The removable front cover of a fibre laser's enclosure meets the next fixed skin at a 4 mm vertical seam, and this part must close that seam to stray laser light while coming away with the cover. Seen from the side, the 2 mm skin rises 2250 mm, turns back at top and bottom round corners of 140 mm outside radius, and ends 172 mm behind the front face; the seam follows it all the way. It bears no load beyond handling, stands indoors at the operator's side, and is needed 20 times a year.

The seam runs round two corners, so a straight strip won't cover it, and a bar bent to 140 mm radius at both ends would have to be fitted to the skin by hand. I cut the whole C shape from plate instead. The laser follows the skin's profile directly, with a 140 mm inner radius and 0.5 mm of room at top and bottom for paint and bending error.

The plate is 12 mm thick, and that thickness lies across the seam: 4 mm over the gap and 4 mm of lap on each side. The cover's side is welded; the other only lies against the fixed skin's front and passes 0.5 mm clear of its top and bottom, so the cover still lifts off forward. No straight ray gets out through that 0.5 mm: it could rise only 0.5 mm over the 4 mm of lap, so only 0.5 mm over the 4 mm gap before it, and there the cover's 2 mm edge blocks it. Light would have to bounce again under the band.

The band stands 20 mm proud of the skin, which keeps a C 2290 mm high stiff enough to handle. S235 welds to the steel cover and takes the same paint process.

The part in FreeCAD (millimetres):

```python
"""Cover bead right, drawn lying flat.

X runs back from the front face of the skin's nose, Y up from its mid-height, Z across the seam.
"""

import FreeCAD as App
import Part
from FreeCAD import Vector

HOUSE_Z0 = 230
HOUSE_TOP = 2480
HOUSE_H = HOUSE_TOP - HOUSE_Z0
NOSE_R = 140
NOSE_TAIL = 172
BEAD_W = 12
BEAD_H = 20


def nose_block(front, height, radius):
    """A block from front back to the nose's tail, with its two front corners rounded."""
    block = Part.makeBox(NOSE_TAIL - front, height, BEAD_W, Vector(front, -height / 2, 0))
    corners = [
        e
        for e in block.Edges
        if abs(e.CenterOfMass.x - front) < 0.001 and abs(e.CenterOfMass.z - BEAD_W / 2) < 0.001
    ]
    return block.makeFillet(radius, corners)


def cover_bead():
    """The raised edge of the service cover, which follows the nose."""
    outer = nose_block(-BEAD_H, HOUSE_H + 2 * BEAD_H, NOSE_R + BEAD_H)
    inner = nose_block(0, HOUSE_H + 1, NOSE_R)
    return outer.cut(inner)


result = cover_bead()
Part.show(result)
```
